This cross plate closes the rear of a drill rig's chassis, where the main frame hands over to a narrower tail that carries the rear jacks. Heights are from the floor, widths from the centre line.

- Above it lies the deck, 950 wide, underside at 570.
- In front, two main webs end against it: 190 to 215 out, 440 to 570 high. So do two side skirts: 455 to 475 out, 395 to 570 high.
- Behind, two tail webs start from it: 270 to 290 out, 285 to 570 high.
- Each tail web brings up to 133 kN upward from its jack.
- A bundle of hoses runs through, filling 137 to each side and 411 to 531 in height.
- Wet, gritty floor; stones strike from below.
- 60 a year.

The tail webs don't line up with the main webs, so this plate has to carry each jack's force sideways from one to the other. I cut it from 20 mm S355 and weld it to the deck and all four webs. Between the webs it is 290 deep, so 133 kN over 290 × 20 mm gives 23 MPa in shear.

The outline follows its neighbours. It is 950 wide under the deck and down to 395, where the skirts end. From there it slopes in to 600 wide at 280. That leaves 5 mm below the tail webs and 10 mm outside them for the fillet welds.

One window, 290 × 145 with 30 mm corners, passes the whole hose bundle. It stops 45 mm short of each main web and 25 mm under the deck, so all the welded edges stay whole. The round corners also spare the hoses, and the window's edges are dressed 0.5 mm by hand before painting, so that none stays sharp beside them. Laser cutting makes outline and window in one go, with no tool to pay for at 60 a year.

CAD program (FreeCAD, mm):

```python
"""Rear plate, drawn lying flat: x is the width from the centre line, y the height from the floor, and z runs rearward."""

import FreeCAD as App
import Part
from FreeCAD import Vector


def pm(offset, middle=0):
    return middle - offset, middle + offset


PLATE = 20  # the usual plate of the frames
HALF_WIDTH = 475
DECK_Z, DECK_T = 610, 40
UNDER_DECK = DECK_Z - DECK_T
HOSE_WAY = (pm(145), (400, 545))  # window for the hoses: its width and its heights
TAIL_WEB_Y = 270


def mirrored(half):
    """An outline that is symmetric about the y axis, from its right half."""
    return [*half, *((-x, y) for x, y in reversed(half) if x)]


def plate(thick, outline):
    """Extrudes an outline."""
    points = [Vector(x, y, 0) for x, y in outline]
    wire = Part.makePolygon(points + points[:1])
    return Part.Face(wire).extrude(Vector(0, 0, thick))


def block(xs, ys, zs, radius=0):
    box = Part.makeBox(xs[1] - xs[0], ys[1] - ys[0], zs[1] - zs[0], Vector(xs[0], ys[0], zs[0]))
    if radius:
        upright = [e for e in box.Edges if e.BoundBox.ZLength > (zs[1] - zs[0]) / 2]
        box = box.makeFillet(radius, upright)
    return box


rear = plate(PLATE, mirrored([(HALF_WIDTH, UNDER_DECK), (HALF_WIDTH, 395), (TAIL_WEB_Y + 30, 280)]))
rear = rear.cut(block(*HOSE_WAY, (0, PLATE), 30))

result = rear
Part.show(result)
```
